Design the seat that joins a robot's mast to its welded steel frame.

- Datum: the middle of the mast's foot, with y toward the rear.
- Above: a foot plate of 200 x 200 x 12 mm, with four M10 screws at x ±80, y ±60 and two 6 mm dowels at x ±80, y -25.
- Below: two steel tubes across the cart, 30 mm wide, with their tops level and their middles at y -105 and y +10. The front one has an open 7 mm hole in the middle of its top, at x 0.
- Load: 170 N m fore and aft when the cart stops hard with its arm stretched forward.
- Room: 135 mm to either side and 120 mm to the rear.
- The mast must come off and go back in the same place.
- Damp greenhouse; 30 a year.

The foot's screws fall beside the tubes, not on them, so a plate has to bridge the tubes and carry the threads. I use 10 mm S235, laser-cut and welded on. That gives M10 a full diameter of thread, and the screws can run through into free air.

The plate is 200 mm wide. Its front edge lies on the middle of the front tube, which leaves 12 mm of flat tube top for a fillet weld. The edge crosses the tube's 7 mm hole, so the weld leaves out the middle 20 mm. The rear runs on to y 80 to carry the back screws.

A window of 128 x 138 mm leaves 36 mm strips along the sides, where the screws and dowels are. The rear screws hang 35 mm behind the tube: 170 N m / 0.12 m / 2 = 708 N each, so 24.8 N m bends a strip of 600 mm³, about 41 MPa.

The dowel holes are reamed for a press fit. The dowels stay in the pad and place the mast again after service. Threads and holes are masked during powder coating.

The model, in OpenSCAD:

```openscad
// Mast pad.

$fn = 96;

CROSS_Y = [340, 860, 1235];
PAD = 10;
FOOT_SIZE = 200;
FOOT_Y = 1340;
FOOT_BOLTS = [160, 120];
FOOT_DOWEL_X = 80;
FOOT_DOWELS = [[-FOOT_DOWEL_X, -25], [FOOT_DOWEL_X, -25]];
PRESS = 0.02;

function span(size, middle = 0) = [middle - size / 2, middle + size / 2];

function grid(across, along, middle = [0, 0]) =
    [for (x = span(across, middle[0]), y = span(along, middle[1])) [x, y]];

module disc(diameter, at = [[0, 0]]) {
    for (p = at)
        translate(p)
            circle(d = diameter);
}

// A rectangle between two spans, all corners rounded alike.
module panel(u, v, radius) {
    offset(r = radius)
        offset(delta = -radius)
            translate([u[0], v[0]])
                square([u[1] - u[0], v[1] - v[0]]);
}

module mast_pad() {
    linear_extrude(PAD)
        difference() {
            panel(span(FOOT_SIZE), [CROSS_Y[2] - FOOT_Y, 80], 10);
            panel(span(128), [-80, 58], 15);
            disc(10, grid(FOOT_BOLTS[0], FOOT_BOLTS[1]));
            disc(6 - PRESS, FOOT_DOWELS);
        }
}

mast_pad();
```
